Each segment of our robot finger is a micro servo plus a plate that carries the next servo's horn. I need the plate. One product has six, so 30 a year, plus spares.

Measure from this servo's shaft, toward the fingertip. The servo's flat bottom lies on the plate, held by M2 screws at +19.0 and -8.8 mm. On the same face, at +35 mm, sits the next horn: a 20 mm nylon disc whose centre screw head stands up 1.6 mm and is 4 mm across. It has holes for 1.6 mm thread-forming screws 8 mm to either side of its centre, along the finger.

The other face takes toy-brick attachments: 8 mm pitch, studs 4.8 mm across and 1.7 mm high, with room for at least one two-stud brick.

The plate must bear 1.5 N sideways, along the servo's shaft and so square to the plate's face, 102.5 mm beyond the +19.0 screw. Overloads of 3.8 N happen; breaking then is tolerable if replacement is quick.

Toy studs at 30 a year, without a mould, mean printing. I use ABS, solid, studs up, so that bending runs along the layers.

The plate is one stud wide: 63.8 x 7.8 x 3.2 mm with round ends. Its six studs are laid out from the horn's centre, so the horn screws at +27 and +43 mm and the tie screw at +19 fall on the grid. The inner horn screw's head sinks into its stud. Two-stud bricks fit at +35 and +27, and at +11 and +3.

At the tie screw's hole, 1.5 N gives 1.5 x 102.5 / 9.6 mm3 = 16 MPa, where printed ABS bears about 35. The 3.8 N overload gives 41, so the plate can break there; four screws release it.

A 4.1 mm pilot, 1.8 mm deep, centres the horn on its screw head. The horn screws fill their 1.65 mm holes and carry the torque. Pilot and screw holes are drilled in a jig.

The part in build123d (millimetres):

```python
"""Link plate. Lies under its servo, studs down; carries the next horn on its flat upper face, opposite its first stud."""

import math
from build123d import *

PITCH = 8
PLATE_W, PLATE_T = 7.8, 3.2
STUD_D, STUD_H, STUD_BORE = 4.8, 1.7, 3.2
STUDS = 6
EYE_D, EYE_STEP, EYE_TEETH, TOOTH_H = 4.8, 0.8, 12, 0.5
EYE_DISH = 0.6                                  # the front eye is closed to a seat for the horn screw
REAR_STUD_BORE = 1.8                            # leaves a wall to the near tie screw
CLEAR_M2 = 2.2
HORN_FIT = 1.65                                 # the horn screws fill their holes, and carry the torque as dowels do
HORN_PILOT, HORN_PILOT_DEPTH = 4.1, 1.8         # the plate is centred on the head of the horn's centre screw
HORN_HEAD_BORE, HORN_HEAD_DEPTH = 3.4, 1.3      # the inner horn screw's head lies in its stud
TIE_HEAD_ROOM = 4.3                             # cut from the stud beside the near tie screw
LEAD_IN = 0.3                                   # chamfer of the horn's pilot
MICRO_MID = 5.1                                 # case centre from the shaft
TAB_PITCH = 27.8
TAB_X = (MICRO_MID + TAB_PITCH / 2, MICRO_MID - TAB_PITCH / 2)  # far and near the shaft
LINK = TAB_X[0] + 2 * PITCH                     # from one pitch axis to the next
STUD_X = [LINK - k * PITCH for k in range(STUDS)]
FRONT_EYE, REAR_EYE = STUD_X[0] + PITCH, STUD_X[-1] - PITCH
HORN_SCREW_X, HORN_SCREW_SEAT = (FRONT_EYE, STUD_X[1]), (PLATE_T - EYE_DISH, PLATE_T + STUD_H - HORN_HEAD_DEPTH)

# Solid, where the moulded toy plate is hollow underneath: the print needs the whole section
with BuildPart() as plate:
    with BuildSketch():
        with Locations(((FRONT_EYE + REAR_EYE) / 2, 0)):
            SlotCenterToCenter(FRONT_EYE - REAR_EYE, PLATE_W)
    extrude(amount=-PLATE_T)
    with BuildSketch(Plane.XY.offset(-PLATE_T)):
        with Locations(*[(x, 0) for x in STUD_X]):
            Circle(STUD_D / 2)
        with Locations((TAB_X[1], 0)):
            Circle(TIE_HEAD_ROOM / 2, mode=Mode.SUBTRACT)
    extrude(amount=-STUD_H)
    # rear eye with its crown of teeth; the tie screw takes the place of three gaps
    with BuildSketch():
        with Locations((REAR_EYE - 1, 0)):
            Rectangle(PLATE_W - 0.6, PLATE_W + 2)
    extrude(amount=-EYE_STEP, mode=Mode.SUBTRACT)
    for k in range(2, EYE_TEETH - 1):
        turn = math.radians(360 * k / EYE_TEETH)
        with BuildSketch(Plane((REAR_EYE, 0, -EYE_STEP), x_dir=(-math.sin(turn), math.cos(turn), 0), z_dir=(math.cos(turn), math.sin(turn), 0))):
            Polygon((-TOOTH_H, 0), (0, -TOOTH_H), (TOOTH_H, 0), align=None)
        extrude(amount=PLATE_W / 2 + 0.9, mode=Mode.SUBTRACT)
    # the front eye's teeth stand round its seat, and bear on the horn
    for k in range(-EYE_TEETH // 3, EYE_TEETH // 3 + 1):
        turn = math.radians(360 * k / EYE_TEETH)
        with BuildSketch(Plane((FRONT_EYE, 0, 0), x_dir=(-math.sin(turn), math.cos(turn), 0), z_dir=(math.cos(turn), math.sin(turn), 0)).offset(EYE_D / 2)):
            Polygon((-TOOTH_H, 0), (0, -TOOTH_H), (TOOTH_H, 0), align=None)
        extrude(amount=PLATE_W / 3, mode=Mode.SUBTRACT)
    # open studs, eye, and the holes of the tie and horn screws
    with BuildSketch():
        for x, d in ((REAR_EYE, EYE_D), (STUD_X[0], STUD_BORE), (STUD_X[3], STUD_BORE), (STUD_X[4], STUD_BORE), (STUD_X[5], REAR_STUD_BORE),
                     *[(x, CLEAR_M2) for x in TAB_X], *[(x, HORN_FIT) for x in HORN_SCREW_X]):
            with Locations((x, 0)):
                Circle(d / 2)
    extrude(amount=-PLATE_T - STUD_H, mode=Mode.SUBTRACT)
    for x, d, seat in zip(HORN_SCREW_X, (EYE_D, HORN_HEAD_BORE), HORN_SCREW_SEAT):
        with BuildSketch(Plane.XY.offset(-seat)):
            with Locations((x, 0)):
                Circle(d / 2)
        extrude(amount=-PLATE_T, mode=Mode.SUBTRACT)
    with Locations((LINK, 0)):
        CounterSinkHole(HORN_PILOT / 2, HORN_PILOT / 2 + LEAD_IN, HORN_PILOT_DEPTH, 90)

result = plate.part
```
